Users wind a control dial with one fingertip, eyes at the microscope. We need the small handle that spins on the dial's face, 19 mm from its centre.

It turns on a steel spacer 6 mm across and 14 mm long, clamped to the dial by an M4 button screw. The screw's head is 7.6 mm across and 2.2 mm high, and keeps the handle on. A coloured silicone ring, 13 mm inside, 16 mm outside and 11 mm long, goes round the handle to mark the axis; it must grip and must not rub on the dial. The finger pushes with about 1 N. No screw edge should be felt. Eight a station, 480 a year.

The handle is a plain turned part in 6061, black anodised, finished from bar.

Its 6.2 mm bore runs on the spacer over 13.5 mm of length. That is 0.5 mm shorter than the spacer, so the clamped screw leaves the handle free to spin. A recess 8 mm across and 3 mm deep takes the screw's head, which ends 0.3 mm below the top at 16.5 mm, out of the finger's way.

The outside is 13.4 mm, so the silicone ring is stretched by 0.4 mm and stays put. Below 4 mm the handle narrows to 9 mm. The ring therefore sits above this neck, clear of the dial, and only a small face can touch the dial.

The part in OpenSCAD (millimetres):

```openscad
// Crank knob. Spins on a spacer that its screw clamps to the dial.

$fn = 96;

CRANK_H = 16.5;

CRANK_BORE = 6.2;

b = CRANK_BORE / 2;

// A profile of (radius, distance along the axis).
rotate_extrude()
    polygon([
        [b, 0],
        [4.5, 0],
        [4.5, 4],
        [6.7, 4],
        [6.7, CRANK_H - 0.5],
        [6, CRANK_H],
        [4, CRANK_H],
        [4, CRANK_H - 3],
        [b, CRANK_H - 3]
    ]);
```
